Each leg of a small walking robot has two fork joints, at hip and knee, and each joint needs a pin: 12 a robot, 720 a year. Measured from the fork's outer face, the first cheek runs from 0 to 2.4 mm and the second from 8.7 to 11.1, both of printed PA12 and reamed to 2.0 mm. Between them a PA12 block 6 mm wide with a 2.1 mm bore rocks through up to 29°, about once a second, greased. At the knee a slot 2.4 mm wide splits this block down the middle, so that 1.8 mm bears on each side. The joint carries up to 65 N across the pin. The pin is pushed in from one side, must not work its way out or turn in the cheeks, and may not stand out more than 1 mm.

The cheeks have to grip the pin while the middle block runs on it, and one diameter does both. At 2.03 mm it is 0.03 mm over the cheeks' holes and leaves 0.07 mm of play in the bore, so the shank needs no step.

Sixty-five newtons give 32.5 N at each cheek. With the load spread over the block, the bending moment at the middle is 32.5 × 2.85 = 93 N mm on 0.82 mm³, about 113 MPa. At the knee the slot moves the load outward, and the moment drops to 32.5 × 2.25 = 73 N mm. Free-cutting steel bears that easily and turns quickly from bar, which helps at 720 a year.

The shank is 11.1 mm long and ends flush with the far cheek. A head 3.6 mm across and 0.6 thick stops the pin at its depth and stays within the 1 mm allowed. The tip has a 0.3 mm chamfer to start it in the first hole, and a knurl under the head keeps the pin from turning. A plain shank would have only its 0.03 mm press in plastic to hold it. The knurl is straight, with 16 ridges raised to 2.15 mm, which is 0.15 mm over the hole. It covers the first 2 mm under the head and so ends inside the first cheek, clear of the block that rocks.

The model, in CadQuery:

```python
"""Pivot pin for hip and knee. Origin under the head, on the fork's outer face; the shank runs toward -Z."""

import cadquery as cq

slip = 0.3  # between printed faces that pass each other
pin_d = 2.03
pin_head_d = 3.6
pin_head = 0.6
knurl_d = 2.15  # over the ridges
knurl_len = 2  # ends inside the first cheek
leg_w = 6
cheek = 1.6
pin_boss = 0.8
fork_gap = leg_w + slip
fork_w = fork_gap + 2 * cheek
pin_len = fork_w + 2 * pin_boss

pin = cq.Workplane("XY").circle(pin_d / 2).extrude(-pin_len).faces("<Z").edges().chamfer(0.3)
pin = pin.union(cq.Workplane("XY").circle(pin_head_d / 2).extrude(pin_head))

# straight knurl: the corners of four squares make 16 ridges
square = cq.Workplane("XY").polygon(4, knurl_d).extrude(-knurl_len)
for i in range(4):
    pin = pin.union(square.rotate((0, 0, 0), (0, 0, 1), i * 90 / 4))

result = pin
```
